Please design the outer skin for the front and rear of our cable-climbing robot's body; ten a year, the same piece at both ends. Measure from the floor, the centre line and the body's mid-plane.

It's held at (±161, 360) and (±116, 249) by sleeves with 18 mm shoulders at depth 65.4 and 9 mm spigots running on to depth 68. At (±96, 20) a 12.7 hexagon stub reaches depth 76.9, then a 6.9 journal carries a 40 mm wheel whose inner face is at 80.5. The side panels end at depth 49.8; their outside is at ±132 up to height 152, then leans out 22.5° to height 326, with a 150 radius at the knee. Leave an opening for a shield: 108 wide at height 187, its sides rising to touch circles of 30 radius about the upper sleeves. A 166 × 30 nameplate goes on at height 132. Expect rain, sun and knocks.

Ten large shells a year justify one simple forming tool but not an injection mould, so I vacuum form ABS, trim it on a router and paint it. Front and rear share the tool.

The skin is 2.6 thick at the face, which fills the space between sleeve shoulder and spigot end, so the screws clamp on metal. The sides start from the rim at depth 50.5, 0.7 clear of the panels, with 6° of draft at the waist and more at the shoulders. They then turn into the face in two slopes, because a sharp corner would thin the sheet.

Two cones, 12 high and narrowing from 33 to 23 radius, carry the skin out over the wheel stubs. They clear stub and wheel by 0.5 each, and their slope releases from the tool. But the stub alone doesn't hold the wheel at that distance: its journal runs on inward to the hexagon, so a sideways push would slide the wheel 0.5 and rub it on the skin. I therefore ask the wheels' designer for a ring of 7 bore, 10 outside and 3.6 long, which sits on the journal between hexagon and wheel. The axle holes are 11.5, to pass it with 0.75 a side. The sleeve holes are 10.5 for 9 mm spigots, which leaves 0.75 a side for forming scatter. The face stays flat at the nameplate; a 4 mm recess lies below it. The notch's lower corners have a 4 mm radius.

The model, in CadQuery:

```python
"""Cover, lying face up: X runs from the centre line, Y up from the floor and Z outward from the body's mid-plane."""

import math
import cadquery as cq


def polar(length, angle, start=(0, 0)):
    return start[0] + length * math.cos(math.radians(angle)), start[1] + length * math.sin(math.radians(angle))


def heading(a, b):
    return math.degrees(math.atan2(b[1] - a[1], b[0] - a[0]))


def both_sides(points):
    return [(side * x, y) for x, y in points for side in (1, -1)]


WAIST, SHOULDER_Z, KNEE_Z, KNEE_R, FLARE = 132, 326, 152, 150, 22.5
SHOULDER = WAIST + (SHOULDER_Z - KNEE_Z) * math.tan(math.radians(FLARE))
HORN, HORN_R, HORN_FOOT = (161, 360), 30, 180
LOWER_POST = (116, 249)
BASE_AXLE = (96, 20)
COVER_Y, COVER_T, COVER_RIM_Y, COVER_BOTTOM = 68, 2.6, 50.5, 7
COVER_OUTSIDE = [(COVER_Y, 119, 183), (64, 127, 193), (57, 131.3, 202.5), (COVER_RIM_Y, WAIST, 204)]  # depth, half width at the waist and at the shoulder
COVER_INSIDE = [(COVER_Y - COVER_T, 118.4, 182.5), (62, 125.2, 191), (56, 128.8, 199.8), (COVER_RIM_Y, 129.4, 201.1)]
NOTCH, NOTCH_R = (54, 187), 4
ARCH_FOOT_R, ARCH_TOP_R, ARCH_H, ARCH_CREST_R, ARCH_SKIRT = 33, 23, 12, 4, 10.5
RECESS_TOP, RECESS_HALF, RECESS_FOOT, RECESS_DEPTH, RECESS_SLOPE = 106, 41, 51, 4, 4
COVER_HOLE = 10.5
AXLE_HOLE = 11.5  # passes the ring of 10 that keeps the wheel off the skin


def pins(points, d):
    return cq.Workplane("XY").pushPoints(both_sides(points)).circle(d / 2).extrude(2 * COVER_Y)


def torso(waist, shoulder, bottom, top):
    """The waisted outline of the body."""
    reach = waist + (shoulder - waist) * (top - KNEE_Z) / (SHOULDER_Z - KNEE_Z)
    points = [(-waist, bottom), (waist, bottom), (waist, KNEE_Z), (reach, top), (-reach, top), (-waist, KNEE_Z)]
    return cq.Sketch().polygon(points + points[:1]).vertices(">>Y[1]").fillet(KNEE_R)


def horn_tangent(point, way):
    """Where a line from that point touches the right horn."""
    return polar(HORN_R, heading(HORN, point) + way * math.degrees(math.acos(HORN_R / math.dist(point, HORN))), HORN)


def cover_form(levels, wall):
    """The drawn shape of a cover, before it is trimmed; with wall, the room inside it."""
    face, top = levels[0][0], HORN[1] + HORN_R + 10
    outlines = [torso(waist, shoulder, -30, top).moved(cq.Location((0, 0, y))) for y, waist, shoulder in levels]
    form = cq.Workplane("XY").placeSketch(*outlines).loft(ruled=True)

    # wheel arches
    base, foot_r = COVER_Y - wall / 2, ARCH_FOOT_R - wall
    crest = base + ARCH_H - wall / 2
    arch = (
        cq.Workplane("XZ")
        .polyline([
            (0, base - ARCH_SKIRT),
            (foot_r + 1, base - ARCH_SKIRT),
            (foot_r, base),
            (ARCH_TOP_R - wall / 2, crest),
            (0, crest),
        ])
        .close()
        .revolve(360, (0, 0, 0), (0, 1, 0))
        .edges(">Z")
        .fillet(ARCH_CREST_R - wall)
    )
    for x, y in both_sides([BASE_AXLE]):
        form = form.union(arch.translate((x, y, 0)))

    grow = wall * math.tan(math.atan2(RECESS_DEPTH, RECESS_SLOPE) / 2)
    lean = (RECESS_FOOT - RECESS_HALF) / (RECESS_TOP - COVER_BOTTOM)
    sections = []
    for depth, inset in ((0, -grow), (RECESS_DEPTH, RECESS_SLOPE - grow)):
        half, foot = RECESS_HALF - inset, RECESS_HALF - inset + lean * (RECESS_TOP - inset + 40)
        points = [(-foot, -40), (foot, -40), (half, RECESS_TOP - inset), (-half, RECESS_TOP - inset)]
        section = cq.Sketch().polygon(points + points[:1]).vertices(">Y").fillet(7 - inset)
        sections.append(section.moved(cq.Location((0, 0, face - depth))))
    return form.cut(cq.Workplane("XY").placeSketch(*sections).loft(ruled=True))


def cover_blank():
    """All that lies under the shoulders, the horns and the notch between them."""
    foot = (HORN_FOOT, SHOULDER_Z)
    return (
        cq.Workplane("XY")
        .moveTo(0, COVER_BOTTOM)
        .lineTo(SHOULDER + 20, COVER_BOTTOM)
        .lineTo(SHOULDER + 20, SHOULDER_Z)
        .lineTo(*foot)
        .lineTo(*horn_tangent(foot, 1))
        .threePointArc(polar(HORN_R, 60, HORN), horn_tangent(NOTCH, -1))
        .lineTo(*NOTCH)
        .lineTo(0, NOTCH[1])
        .close()
        .extrude(2 * COVER_Y)
        .edges(cq.selectors.NearestToPointSelector((*NOTCH, COVER_Y)))
        .fillet(NOTCH_R)
        .edges(cq.selectors.NearestToPointSelector((*foot, COVER_Y)))
        .fillet(2.2)  # router bit
        .mirror("YZ", union=True)
    )


cover = (
    cover_form(COVER_OUTSIDE, 0)
    .cut(cover_form(COVER_INSIDE, COVER_T))
    .intersect(cover_blank())
    .cut(pins([HORN, LOWER_POST], COVER_HOLE))
    .cut(pins([BASE_AXLE], AXLE_HOLE))
)

result = cover
```
